A 10 kg battery rides on a steel plate that closes a robot's floor. Two of these parts hold it down, 70 mm to each side of the centre line. Heights count from the plate's upper face.

The pack is 180 wide, 260 long and 160 high, and stands on a 1.5 mm tray. The tray's lips hold it sideways, but nothing holds it lengthways. The plate has 6.6 mm holes for these parts, 292 mm apart along the robot. A plug takes up the middle 50 mm of the pack's top, and there is 30 mm of free height above the pack.

Plate and pack go up together through an opening 192 mm wide and 316 long. Kerbs shake the pack with three times its weight, up or lengthways. It's damp down there. 200 a year.

The strap has to stop the pack upward and lengthways, so it is a hat: across the top, down both ends and out to two feet. I cut it from 2 mm S235, 25 mm wide, bend it four times and zinc it against the damp.

Its legs stand 264 mm apart inside, 2 mm clear of the pack at each end. The top passes 4 mm above the pack, which leaves room for squeezed foam pads to take up tolerance and stop rattling.

The feet end 312 mm apart, so they go through the 316 mm opening with 2 mm to spare at each end. Upward, three times the weight is about 300 N, or 75 N a foot. With some 7 mm from the nut's edge to the leg, that bends the foot to about 32 MPa. The top bends harder, so the pads belong near its ends, 108 mm from the middle. There each pushes with 75 N, 25 mm from the leg, which bends the top to as much as 113 MPa, under half of the 235 MPa at which the steel yields. How far the legs give under a lengthways push is to be tested.

The part in CadQuery (millimetres):

```python
"""Battery strap."""

import cadquery as cq

SHEET = 2  # the strap's thickness
FENDER_T = 1.5
BATTERY, STRAP_W, STRAP_PITCH = (180, 260, 160), 25, 292
PAD_SQUEEZED = 4
CLEAR = {2: 2.4, 3: 3.4, 4: 4.5, 5: 5.5, 6: 6.6, 8: 9, 10: 11}

y, top = BATTERY[1] / 2 + 3, FENDER_T + BATTERY[2] + PAD_SQUEEZED + SHEET
toe = STRAP_PITCH / 2 + 10
y_in, y_out = y - SHEET / 2, y + SHEET / 2

strap = (
    cq.Workplane("YZ")
    .polyline([
        (-toe, 0), (-y_in, 0), (-y_in, top - SHEET), (y_in, top - SHEET), (y_in, 0), (toe, 0),
        (toe, SHEET), (y_out, SHEET), (y_out, top), (-y_out, top), (-y_out, SHEET), (-toe, SHEET),
    ])
    .close()
    .extrude(STRAP_W / 2, both=True)
)

# the bends, inside and outside
strap = (
    strap.edges("|X and (not (<Z or >Z))")
    .filter(lambda e: abs(e.Center().y) < y + SHEET)
    .fillet(SHEET)
)
strap = (
    strap.edges("|X and (<Z or >Z)")
    .filter(lambda e: abs(e.Center().y) < y + SHEET)
    .fillet(2 * SHEET)
)

strap = strap.cut(
    cq.Workplane("XY")
    .pushPoints([(0, -STRAP_PITCH / 2), (0, STRAP_PITCH / 2)])
    .circle(CLEAR[6] / 2)
    .extrude(SHEET)
)

result = strap
```
